Behind each wheel of an off-road vehicle, a round hand hole of 110 mm in a painted steel wall gives access to the drive chain. A flat cover, 150 mm in diameter, closes it, and this part keeps mud and spray out to IP54. On a 130 mm circle about the hole's centre the wall has six closed-end M4 rivet nuts, whose heads are 9 mm across and stand 0.8 proud. The cover comes off whenever the chain is joined and must seal again afterwards. Make 240 a year.

The joint must seal under six small screws and survive reopening, which suits a soft, closed-cell EPDM foam better than sealant. I cut a flat ring from 1.2 mm sheet, 150 outside and 110 inside, so it fills the whole overlap and leaves the hand hole free.

The six screw holes are 9 mm, the size of the nut heads, not of the screws. The cover then seats metal to metal on the heads, and they set the squeeze: from 1.2 to 0.8 mm, a third, however hard the screws are tightened. Between each hole and the ring's edges 5.5 mm of foam remains on both sides, and the nuts' closed ends stop what creeps along a thread, so water can't reach the inside past a screw.

The part in CadQuery (millimetres):

```python
"""Chain gasket."""

import cadquery as cq

NUT_HEAD = {4: 9, 5: 10, 6: 12}
FOAM = {4: 1.2, 5: 1.5, 6: 2.2}
HAND_HOLE_D = 110
HAND_HOLE_LAP = 20


def make_chain_gasket():
    return (
        cq.Workplane("XY")
        .circle(HAND_HOLE_D / 2 + HAND_HOLE_LAP)
        .circle(HAND_HOLE_D / 2)
        .extrude(FOAM[4])
        .cut(
            cq.Workplane("XY")
            .polarArray((HAND_HOLE_D + HAND_HOLE_LAP) / 2, 0, 360, 6)
            .circle(NUT_HEAD[4] / 2)
            .extrude(FOAM[4])
        )
    )


result = make_chain_gasket()
```
